Four beams carry the equipment deck of a small submersible across its lower frame. Heights are from the ground and distances from the centre line: the frame's side tubes are 40 mm across, with their axes 65 mm up and 545 mm out, and the 8 mm deck plate lies with its underside 81 mm up and reaches 500 mm out. The worst beam takes 5 kN from two loaded manipulators, half of it 100 mm to each side of the middle. At two of the stations a ballast weight drops past, its face 10 mm from the beam's mid-plane. The beam must not touch flat ground, and lives in seawater. Twenty are needed a year.

The ground and the deck leave 81 mm of height, so the beam is a plain upright web, with the deck as its upper flange. It is 8 mm 316 plate, laser-cut, which leaves 6 mm for the falling weight.

The web is 70 mm deep over the middle 425 mm and clears the ground by 11 mm. Even without the deck's help it holds: 2.5 kN × 425 mm is 1.06 kN m, and on 8 × 70² / 6 = 6,530 mm³ that gives 163 MPa, under the steel's yield of about 205 MPa.

Towards the sides the moment falls, so the lower edge rises until the ends are 32 mm deep. That is less than the tube's 40 mm. The ends are cut to the tube's curve, so they can be welded all round without a gap. Large radii of 100 mm ease the change of depth.

CAD program (OpenSCAD, mm):

```openscad
// Cross beam. A web under the deck, which is its flange. X is across, Y up.

$fn = 180;

SIDE_Y = 545;  // from the centre line to the axes of the frame's side tubes
FRAME_D = 40;
FRAME_Z = [65, 440];
CROSS_BEAM = [8, 70];
TUBE_D = 32;
DECK_T = 8;
DECK_Y = 500;
DECK_Z = FRAME_Z[0] + TUBE_D / 2 + DECK_T;

top = DECK_Z - DECK_T;
heel = FRAME_Z[0] - TUBE_D / 2;

function unit(v) = v / norm(v);

// The points of one corner p, rounded with radius r, between its neighbours.
function corner(before, p, after, r) =
    r == 0 ? [p] :
    let (
        a = unit(before - p),
        b = unit(after - p),
        centre = p + (a + b) * r / abs(cross(a, b)),
        turn = atan2(cross(-a, b), -a * b),
        start = atan2(-a.y, -a.x) - 90 * sign(turn),
        steps = ceil(abs(turn) * $fn / 360)
    )
    [for (i = [0:steps]) centre + r * [cos(start + turn * i / steps), sin(start + turn * i / steps)]];

// A polygon through [x, y, corner radius], either way round.
module rounded(corners) {
    n = len(corners);
    xy = [for (c = corners) [c.x, c.y]];
    polygon([
        for (i = [0:n - 1])
            each corner(xy[(i + n - 1) % n], xy[i], xy[(i + 1) % n], corners[i][2])
    ]);
}

// Corners of a shape that is symmetric about its Y axis.
function both_ways(half) =
    concat(half, [for (i = [len(half) - 1:-1:0]) [-half[i].x, half[i].y, half[i][2]]]);

linear_extrude(CROSS_BEAM[0], center = true)
    difference() {
        rounded(both_ways([
            [220, top - CROSS_BEAM[1], 100],
            [DECK_Y - 20, heel, 100],
            [SIDE_Y, heel, 0],
            [SIDE_Y, top, 0]
        ]));
        for (x = [-SIDE_Y, SIDE_Y])
            translate([x, FRAME_Z[0]])
                circle(d = FRAME_D);
    }
```
